Three covers form the deck of a three-cornered camera base; this is one of them. Datum: column axis, floor, and the line from the axis to the corner.

- It fills 120° round a 254 mm column, and joins its neighbours 60° either side of the line.
- Skirts below end 212 mm up, 355 mm from the axis at the sides and 524 mm at the corner.
- Supports: M6 posts, tops 287 mm up, at 345 and 500 mm on the line; rubber rests, tops 307 mm up, at 280 mm along and 88 mm either side.
- Half of a 3 mm tread panel, reaching 216 mm from the middle of each long side; its inner edge lies 236 mm from the axis, underside 309 mm up.
- A name plate with M3 screws 110 mm apart hides the post screws.
- Handholds for lifting the cover alone, not the base. A plastic pocket, glued behind each, keeps fingers from the chains inside.
- A 100 kg person may step on it.
- 80 a year, and 40 of a variant with more holes.

This large shell, with bevels, ledges and bosses, is needed 120 times a year with its variant. One sand-casting pattern in A356 makes them all. The castings are heat-treated to T6, and only the screw seats and holes are machined.

The walls are 5 mm thick, and the flat top is 10 mm. The top lies 312 mm up, so its underside is to meet the rests at 302 mm. Two bosses reach down to the posts. Their M6 heads sit in counterbores with 6 mm of metal underneath, and the name plate covers them.

The side walls lean in by 3 mm as they rise 80 mm and the tread's recess has 1.2° of draft, so the pattern draws. The edges are rounded by 8 mm. A ledge carries the inner edge of each tread panel, so a foot there does not hang on the panel's screws alone.

At the column a raised bead stiffens the rim, with at least 1.5 mm of air to the tube. A hand slot of 120 × 22 mm in each long side is formed by the core.

The top is thicker than the walls for the 100 kg person, because it overhangs its rests towards the joints. A foot near a joint, 143 mm along the line and 148 mm to the side, bends it at the rests with 981 N × 137 mm = 134 N m. The half of the top on that side, 126 mm wide and 10 mm thick, then sees 134,000 / (126 × 10² / 6) = 64 MPa, and sand-cast A356 yields at about 165 MPa in the T6 temper. A top of 5 mm, like the walls, would see 256 MPa.

The nearer rest gets about 981 × 148 / 88 = 1,650 N, which squashes soft rubber. The rests' designer is therefore asked for polyurethane of 90 Shore A, and for a height of 15 mm instead of 20 mm, which brings their tops down from 307 mm to 302 mm. Until then the rests hold the cover 5 mm too high. The variant's designer is asked to take its holes through the full 10 mm, and to hold the connector box from below with four M4 × 16 screws, as M4 × 12 would reach only 2 mm into it.

The part in build123d (millimetres):

```python
"""Corner cover."""

import math
from build123d import *

X, Y, Z = Vector(1, 0, 0), Vector(0, 1, 0), Vector(0, 0, 1)
O = Vector(0, 0, 0)
CUT, KEEP = Mode.SUBTRACT, Mode.INTERSECT
BOTH, THIRDS = (-1, 1), (0, 120, 240)
PITCH = {3: 0.5, 4: 0.7, 5: 0.8, 6: 1, 8: 1.25, 10: 1.5, 12: 1.75}
CLEAR = {3: 3.4, 4: 4.5, 5: 5.5, 6: 6.6, 8: 9, 10: 11}
CAP_HEAD = {3: 5.5, 4: 7, 5: 8.5, 6: 10, 8: 13, 10: 16}
SIDE, NOSE = 355, 524  # column axis to a long side and to a cut corner
COVER_Z, EDGE_Z, DECK_Z = 220, 300, 312  # the covers' rim, shoulder and top
DECK_SIDE, DECK_NOSE = 235, 330  # where the bevels begin
SIDE_SLOPE = math.degrees(math.atan2(DECK_Z - EDGE_Z, SIDE - DECK_SIDE))
NOSE_SLOPE = math.degrees(math.atan2(DECK_Z - EDGE_Z, NOSE - DECK_NOSE))
COVER_WALL, COVER_FLARE, COVER_R = 5, 3, 8
DECK_T = 10  # the flat top, in A356-T6, carries a person beyond its rests
COVER_LEAN = 90 - math.degrees(math.atan2(COVER_FLARE, EDGE_Z - COVER_Z))
SLOT_X, SLOT_Z, SLOT_L, SLOT_H = 300, 266, 120, 22  # hand slots
TREAD_HALF = 216
TREAD_T = 3.04
PLATE_L = 184
PLATE_SCREW = 55
PILLAR_Y = (345, 500)
REST_H = 15
PILLAR_TOP = DECK_Z - DECK_T - REST_H
DRAFT = 1.2


def sin(angle):
    return math.sin(math.radians(angle))


def cos(angle):
    return math.cos(math.radians(angle))


def tan(angle):
    return math.tan(math.radians(angle))


def polar(r, angle, z=0, aside=0):
    """The point r out at that bearing, moved aside along the tangent."""
    return Vector(r * cos(angle) - aside * sin(angle), r * sin(angle) + aside * cos(angle), z)


def on(at, along=Z, x=None):
    """The place whose z axis points that way."""
    return Plane(origin=at, x_dir=x, z_dir=along).location


def point(place, *p):
    return (place * Pos(*p)).position


def way(place, v):
    return point(place, v) - place.position


def span(size):
    return size if isinstance(size, tuple) else (-size, size)


def outline(plane, points, r=0):
    with BuildSketch(plane) as sketch:
        Polygon(*points, align=None)
        if r:
            fillet(sketch.vertices(), r)
    return sketch.sketch


def prism(plane, points, amount, r=0, mode=Mode.ADD):
    extrude(outline(plane, points, r), amount=amount, dir=plane.z_dir, mode=mode)


def block(x, y, z, r=0, mode=Mode.ADD):
    """A block between limits; one number is a half size."""
    (x0, x1), (y0, y1), (z0, z1) = span(x), span(y), span(z)
    prism(Plane.XY.offset(z0), [(x0, y0), (x1, y0), (x1, y1), (x0, y1)], z1 - z0, r, mode)


def broken(profile):
    """A lathe profile of (radius, z) corners; a third number chamfers that corner."""
    corners = []
    for before, here, after in zip(profile[-1:] + profile, profile, profile[1:] + profile[:1]):
        at = Vector(*here[:2])
        corners += [at + (Vector(*p[:2]) - at).normalized() * here[2] for p in (before, after)] if len(here) > 2 else [at]
    return [(p.X, p.Y) for p in corners]


def turned(profile, mode=Mode.ADD):
    revolve(outline(Plane.XZ, broken(profile)), Axis.Z, mode=mode)


def bore(points, along, profile):
    tool = Solid.revolve(outline(Plane.XZ, profile).face(), 360, Axis.Z)
    add([on(p, along) * tool for p in points], mode=CUT)


def tap(points, along, m, depth, blind=True):
    """Threaded holes; a blind one is drilled three pitches deeper."""
    core, deep = (m - PITCH.get(m, 1)) / 2, depth + 3 * PITCH.get(m, 1)
    bore(points, along, [(0, 0), (m / 2, 0), (m / 2, depth)] + ([(core, depth), (core, deep), (0, deep + core * tan(31))] if blind else [(0, depth)]))


def counterbore(points, along, m, depth, sunk):
    wide, r = CAP_HEAD[m] / 2 + 0.5 + 0.5 * (m > 6), CLEAR[m] / 2
    bore(points, along, [(0, 0), (wide, 0), (wide, sunk), (r, sunk), (r, depth), (0, depth)])


SIDES = [Rot(0, 0, a) for a in THIRDS]  # turn what is drawn on a long side facing -y to each of the three; the last two border this cover
NOSE_FACE = Pos(0, DECK_NOSE, DECK_Z) * Rot(-NOSE_SLOPE, 0, 0) * Pos(0, PLATE_L / 2 + 2)
SIDE_FACE = Pos(0, -DECK_SIDE, DECK_Z) * Rot(SIDE_SLOPE, 0, 0)
SIDE_WALL = Pos(0, -SIDE, EDGE_Z) * Rot(COVER_LEAN, 0, 0)
COVER_SEAT = PILLAR_TOP + 6


def deck_form(inset):
    """The faceted skin of the deck, or the room that far inside it."""
    with BuildPart() as form:
        block(700, 700, (COVER_Z - 20, DECK_Z - COVER_R))
        for facet in (SIDE_FACE, NOSE_FACE, SIDE_WALL, Pos(0, NOSE, EDGE_Z) * Rot(-COVER_LEAN, 0, 0)):
            for side in SIDES:
                split(bisect_by=Plane(side * facet).offset(-COVER_R), keep=Keep.BOTTOM)
        offset(amount=COVER_R - inset)
        split(bisect_by=Plane.XY.offset(COVER_Z))
    return form.part


def drafted(place, x, y, z, slope, mode):
    """A block whose sides lean out by slope as they rise."""
    grown = lambda d: [(x[0] - d, y[0] - d), (x[1] + d, y[0] - d), (x[1] + d, y[1] + d), (x[0] - d, y[1] + d)]
    loft([outline(Plane(place).offset(h), grown((h - z[0]) * tan(slope))) for h in z], ruled=True, mode=mode)


def cover_casting(cored=True):
    """A third of the deck, as cast; a core forms its hollow and its hand slots."""
    under, tall = DECK_Z - DECK_T, (COVER_Z, DECK_Z + 10)
    with BuildPart() as cover:
        add(deck_form(0))
        if cored:
            with BuildPart(mode=CUT):
                add(deck_form(COVER_WALL))
                split(bisect_by=Plane.XY.offset(under), keep=Keep.BOTTOM)  # leaves the top thicker than the walls
            for side, s in ((SIDES[1], 1), (SIDES[2], -1)):
                with BuildSketch(Plane(side * on((s * SLOT_X, -SIDE - 10, SLOT_Z), Y, X))):
                    SlotOverall(SLOT_L, SLOT_H)
                extrude(amount=20, mode=CUT)
        turned([(0, under), (135, under), (135, DECK_Z), (134, DECK_Z + 3), (0, DECK_Z + 3)])  # bead round the column
        turned([(0, COVER_Z), (126, COVER_Z), (129, DECK_Z + 4), (0, DECK_Z + 4)], CUT)
        for side in SIDES[1:]:
            drafted(side, (-TREAD_HALF - 1, TREAD_HALF + 1), (-SIDE - 20, -DECK_SIDE - 14), tall, DRAFT, CUT)  # room for the tread panel
            drafted(side, (-TREAD_HALF, TREAD_HALF), (-DECK_SIDE - 11, -DECK_SIDE + 6), (under - 4, under + 1), 5, Mode.ADD)  # its ledge
            drafted(side * SIDE_FACE, span(TREAD_HALF + 2), (-30, 0), (-TREAD_T, 7), SIDE_SLOPE + 3, CUT)
        loft([outline(Plane.XY.offset(z), [p + Y * y for p in (O, polar(700, 30), Y * 900, polar(700, 150))]) for z, y in zip(tall, (-1.4, 1.1))], ruled=True, mode=KEEP)
        for y in PILLAR_Y:
            height = DECK_Z - COVER_WALL + 2 - (y - DECK_NOSE) * tan(NOSE_SLOPE) - PILLAR_TOP  # ends inside the bevel's wall
            with Locations((0, y, PILLAR_TOP + height / 2)):
                Cone(9, 10, height)
    return cover.part


with BuildPart() as cover:
    add(cover_casting())
    counterbore([(0, y, DECK_Z) for y in PILLAR_Y], -Z, 6, DECK_Z - PILLAR_TOP, DECK_Z - COVER_SEAT)
    tap([point(NOSE_FACE, 0, s * PLATE_SCREW) for s in BOTH], way(NOSE_FACE, -Z), 3, 8, blind=False)

result = cover.part
```
